Each time a cabinet door closes, this socket joins its handle to the shaft of the main switch behind. Heights are from the rear plane of the handle's base: the base has an 18.1 to 18.3 mm bore up to 19.5 mm, a shoulder at 8.5 mm facing the door, 24 mm across, and above it a recess 20.3 mm across for an O-ring of 1.5 mm cord; a door catch moves below 6.1 mm; the plastic grip has an 11.1 mm square pocket from 19.5 to 30.5 mm and must be held down on the base; the 6 mm square shaft ends at 17.5 mm, give or take 3 mm, with a 14 × 2.5 mm cross pin 4 mm below its tip. The joint carries 10 N m, or 18 N m if contacts weld, must refuse a grip that is a quarter turn out, and stays watertight to IP65; 20,000 a year.

Bearing, seal, coupling and grip mount share one axis, so one zinc die casting combines them.

The journal is 18 mm across. In the base's recess that leaves about 1.17 mm for the 1.5 mm O-ring, a squeeze of 22%. A 22 mm flange bears on the shoulder from behind, and a screw clamps the grip to the front end, with the base held between. An 11 mm square keys the grip: it gives the plastic nearly twice the lever of the shaft's 6 mm.

At the rear a square bore starts at 6.35 mm behind a 9.4 mm lead-in. It ends at 20.5 mm, where the shaft's tip stands with the door at its nearest.

A single slot, 14.6 × 3 mm, takes the cross pin. With the grip a quarter turn out, the pin meets solid metal and cannot enter. The slot ends at 18 mm, just beyond the pin's highest place, 17.75 mm.

The M4 hole is blind and stops 1.2 mm from the bore, so water cannot bypass the seal.

The model, in build123d:

```python
"""Socket. Runs in the base and is keyed in the grip. Its slot takes the cross pin only if grip and switch agree"""

from contextlib import contextmanager
from build123d import *

DRAFT = 0.5
SHAFT = 6
BASE_HUB = 19.5
SOCKET_Z, SOCKET_R, SOCKET_FLANGE, SOCKET_SEAT, SOCKET_SQUARE, SOCKET_BORE, SOCKET_TOP = 6.4, 9, 11, 8.5, 11, 20.5, 30.5
CROSS_D = 2.5
CROSS_L = 14
CUT = Mode.SUBTRACT
at = Plane.XY.offset


@contextmanager
def drafted(start, end, angle=DRAFT, mode=Mode.ADD):
    """A sketch at height start, extruded up or down to end with draft, so that it narrows on the way."""
    with BuildSketch(at(start)) as sketch:
        yield
    way = Plane((0, 0, start), z_dir=(0, 0, end - start))
    prisms = [Solid.extrude(face, (0, 0, end - start)) for face in sketch.sketch.faces()]
    add([prism.draft([f for f in prism.faces() if abs(f.normal_at().Z) < 0.5], way, angle) for prism in prisms], mode=mode)


def outline(*corners, mode=Mode.ADD):
    """A polygon of corners (x, y), or (x, y, radius) where they are round."""
    turn = sum(a[0] * b[1] - b[0] * a[1] for a, b in zip(corners, corners[1:] + corners[:1]))
    with BuildSketch() as shape:
        Polygon(*[c[:2] for c in corners[::1 if turn > 0 else -1]], align=None)
        for x, y, r in (c for c in corners if len(c) == 3):
            fillet(shape.vertices().sort_by_distance((x, y, 0))[0], r)
    add(shape.sketch, mode=mode)


with BuildPart() as socket:
    with BuildSketch(Plane.XZ):
        outline((0, SOCKET_Z), (SOCKET_FLANGE, SOCKET_Z), (SOCKET_FLANGE, SOCKET_SEAT - 0.1), (SOCKET_R, SOCKET_SEAT - 0.1), (SOCKET_R - 0.1, BASE_HUB), (0, BASE_HUB))
    revolve(axis=Axis.Z)
    with drafted(BASE_HUB, SOCKET_TOP):
        Rectangle(SOCKET_SQUARE, SOCKET_SQUARE)
    with drafted(SOCKET_Z, SOCKET_BORE, mode=CUT):
        Rectangle(SHAFT + 0.35, SHAFT + 0.35)
    with drafted(SOCKET_Z, SOCKET_BORE - 2.5, mode=CUT):
        Rectangle(CROSS_L + 0.6, CROSS_D + 0.5)
    with drafted(SOCKET_Z, SOCKET_Z + 2, 40, mode=CUT):
        Rectangle(SHAFT + 3.4, SHAFT + 3.4)
    with BuildSketch(Plane.XZ):  # blind M4, so that no water passes the seal
        outline((0, SOCKET_TOP), (2, SOCKET_TOP), (2, SOCKET_TOP - 6.6), (1.65, SOCKET_TOP - 6.6), (1.65, SOCKET_TOP - 7.8), (0, SOCKET_TOP - 8.8))
    revolve(axis=Axis.Z, mode=CUT)

result = socket.part
```
